This is the lower shell of a child's leash handset, 100,000 a year, seen and held in the hand. Its upper shell is 45 × 84 mm with 19 mm corners and has hollow spigots, 4.4 mm across and 1 long, at 9 mm either side and 28 forward, and in the middle 35.5 back, all measured from the centre at the seam. A 27 × 18 mm switch board, centred 3 back with holes 20 apart, lies 2 mm below the seam; the button's rim hangs 8.3 mm above the seam and must be stopped 0.6 mm down under 50 N, near 8 either side and 16 forward and 22 back. At the front end a 3 mm cable enters on the seam through a collar with a 5.5 mm neck, and a clamp plate with holes 8.4 apart holds it 35 forward; at the back a 4 mm cord ring of 47 mm radius, centred 76 back, passes through. Tapping screws of 2.2 × 6.5 mm hold the upper shell, the switch board and the clamp plate.

A visible shell with many posts suits a polished ABS moulding: 1.5 mm walls, 10 mm deep, with a 7.5 mm rounding toward the palm.

The button's stops stand 7.7 mm above the seam, over 16 mm tall. As solid posts they would leave sink marks on the outside, so each is a cross of ribs, 5 mm wide and 0.9 mm thick at the foot. That is 60% of the 1.5 mm wall, about what a polished face allows; ribs of 1.4 mm would be 93% of it, and would still show. Draft narrows them toward the top, where four of them share 50 N at about 50/(4 × 4.9) = 2.6 MPa, which is little for ABS.

Sockets of 4.6 mm take the upper shell's spigots, and screws come up through wells from below, so the top face stays clean. Two posts carry the switch board. For the cable, a saddle ends 1.1 mm below the seam and two bosses end 1.1 above it, so the clamp plate squeezes the 3 mm jacket into 2.2. The saddle too is 0.9 mm thick at the foot, as at 1.5 it would show as a sink mark. The posts and bosses need their walls for the screws, and these are no thinner than the floor, so their holes run 0.4 mm into it, with a groove 0.4 mm deep round each foot, to keep the marks faint. Half-round notches in the edge hold the collar's neck and the cord ring once the shells close.

CAD program (build123d, mm):

```python
"""Handset bottom."""

import itertools
import math
from functools import cache
from build123d import *

WALL, DRAFT, RIB_DRAFT = 1.5, 1, 0.6
RIB, GROOVE = 0.9, 0.4  # against sink marks: a rib's foot, and how far the floor is thinned at posts and bosses
SMALL_PILOT = 1.75
WELL_FLOOR = 2.8
SPIGOT = 1
COLLAR_NECK = 5.5
CLAMP_PITCH = 8.4
CLAMP_GAP = 2.2
CLAMP_Y = -35
KEY_HOLES = [(-10, 0), (10, 0)]
HANDSET, HANDSET_CORNER, HANDSET_TOP, HANDSET_BOTTOM = (45, 84), 19, 13, 10
HANDSET_SCREWS = [(-9, -28), (9, -28), (0, 35.5)]
BUTTON_Y = 3
BUTTON_UNDER = 8.3
BUTTON_TRAVEL, BUTTON_STOPS = 0.6, (8, 19)  # the key clicks at 0.25; under a hard press cap and shell give, and the flange lands on four posts at its corners
KEY_BOARD_Z = -2
LOOP_R, LOOP_CORD, LOOP_Y = 47, 4, 76
CUT = Mode.SUBTRACT


def peg(at, d, start, end, draft=0, plane=Plane.YZ, lead=0):
    """A round boss, pin or hole; lead chamfers its end."""
    base = Plane(plane.from_local_coords((*at, start)), z_dir=plane.z_dir * math.copysign(1, end - start))
    high = abs(end - start)
    solid = Solid.make_cone(d / 2, d / 2 - high * math.tan(math.radians(draft)), high, base) if draft else Solid.make_cylinder(d / 2, high, base)
    return solid.chamfer(lead, None, [solid.edges().filter_by(GeomType.CIRCLE).sort_by(Axis(base.origin, base.z_dir))[-1]]) if lead else solid


def bar(u, v, start, end, draft=RIB_DRAFT, plane=Plane.YZ, corner=0):
    """A rib or a pocket that covers the spans u and v at its start."""
    middle = plane.from_local_coords((sum(u) / 2, sum(v) / 2, start))
    base = Face.make_rect(abs(u[1] - u[0]), abs(v[1] - v[0]), Plane(middle, plane.x_dir, plane.z_dir * math.copysign(1, end - start)))
    base = base.fillet_2d(corner, base.vertices()) if corner else base
    way = base.normal_at() * abs(end - start)
    return Solid.extrude_taper(base, way, draft) if draft else Solid.extrude(base, way)


def span(middle, size):
    return middle - size / 2, middle + size / 2


def pilot(at, d, mouth, floor, plane=Plane.YZ):
    """A cored hole for a tapping screw, of that diameter half way down."""
    return peg(at, d + abs(floor - mouth) * math.tan(math.radians(RIB_DRAFT)), mouth, floor, RIB_DRAFT, plane)


def screw_well(at, top, floor, plane=Plane.YZ):
    """What a screw head and its driver need, down to the floor of the well."""
    return peg(at, 5.5 + 2 * abs(top - floor) * math.tan(math.radians(DRAFT)), top, floor, DRAFT, plane)


def clamp_seat(along, floor, deep, plane, thick=1.5):
    """Two bosses and the saddle between them, which rise from floor to a cord that lies in the plane; and their holes."""
    screws = pair(along, CLAMP_PITCH)
    bosses = [peg(at, 5, floor, CLAMP_GAP / 2, RIB_DRAFT, plane) for at in screws]
    saddle = bar(span(along[0], CLAMP_PITCH), span(along[1], thick), floor, -CLAMP_GAP / 2, RIB_DRAFT, plane)
    return [*bosses, saddle], [pilot(at, SMALL_PILOT, CLAMP_GAP / 2, -deep, plane) for at in screws]


@cache
def handset_form(top, inset=0):
    high = HANDSET_TOP if top else HANDSET_BOTTOM
    with BuildPart() as part:
        add(bar(span(0, HANDSET[0] - 2 * inset), span(0, HANDSET[1] - 2 * inset), 0, (high - inset) * (1 if top else -1), 3, Plane.XY, HANDSET_CORNER - inset))
        fillet(part.faces().sort_by(Axis.Z)[-1 if top else 0].edges(), high - 2.5 - inset)
    return part.part


def handset_notches(top):
    """Half of the holes for the collar and for the wrist loop."""
    side = bar(span(0, HANDSET[0] + 2), span(0, HANDSET[1] + 2), 0, 5 if top else -5, DRAFT, Plane.XY, HANDSET_CORNER + 1)
    collar = peg((0, 0), COLLAR_NECK + 0.1, HANDSET[1] / 2 - 5, HANDSET[1] / 2 + 2, plane=Plane.XZ)
    loop = Solid.make_torus(LOOP_R, LOOP_CORD / 2 + 0.05, Plane((0, LOOP_Y, 0), x_dir=(0, 1, 0)))
    return [collar & side, loop & side]


def handset_wells():
    return [screw_well(at, -HANDSET_BOTTOM, -WELL_FLOOR, Plane.XY) for at in HANDSET_SCREWS]


def key_posts():
    return [(x, BUTTON_Y + y) for x, y in KEY_HOLES]


def pair(at, pitch):
    return [(x, at[1]) for x in span(at[0], pitch)]


flat = Plane.XY
thinned = WALL - GROOVE - HANDSET_BOTTOM  # the floor at posts and bosses
with BuildPart() as part:
    add(handset_form(False))
    add([handset_form(False, WALL), *handset_notches(False)], mode=CUT)
    # grooves in which the board's posts and the clamp's bosses stand; they follow the rounding of the floor
    feet = [*key_posts(), *pair((0, CLAMP_Y), CLAMP_PITCH)]
    add([peg(at, 7, 0, -HANDSET_BOTTOM, RIB_DRAFT, flat) & handset_form(False, WALL - GROOVE) for at in feet], mode=CUT)
    add([peg(at, 8.4, -HANDSET_BOTTOM, 0, DRAFT, flat) & handset_form(False, WALL / 2) for at in HANDSET_SCREWS])
    add([peg(at, 4.8, thinned, KEY_BOARD_Z, DRAFT, flat) for at in key_posts()])
    add([pilot(at, SMALL_PILOT, KEY_BOARD_Z, thinned, flat) for at in key_posts()], mode=CUT)
    # cross-shaped posts that stop the button, and the seat of the leash's clamp
    for x, y in itertools.product(span(0, 2 * BUTTON_STOPS[0]), span(BUTTON_Y, 2 * BUTTON_STOPS[1])):
        add([bar(span(x, a), span(y, b), WALL - HANDSET_BOTTOM, BUTTON_UNDER - BUTTON_TRAVEL, RIB_DRAFT, flat) for a, b in ((RIB, 5), (5, RIB))])
    bosses, holes = clamp_seat((0, CLAMP_Y), -HANDSET_BOTTOM, -thinned, flat, RIB)
    add([boss & (handset_form(False, WALL / 2) + handset_form(True, WALL)) for boss in bosses])
    add([*holes, *handset_wells()], mode=CUT)
    add([hole for at in HANDSET_SCREWS for hole in (peg(at, 4.6, -SPIGOT, 0, plane=flat), peg(at, 2.5, -WELL_FLOOR, 0, plane=flat))], mode=CUT)

result = part.part
```
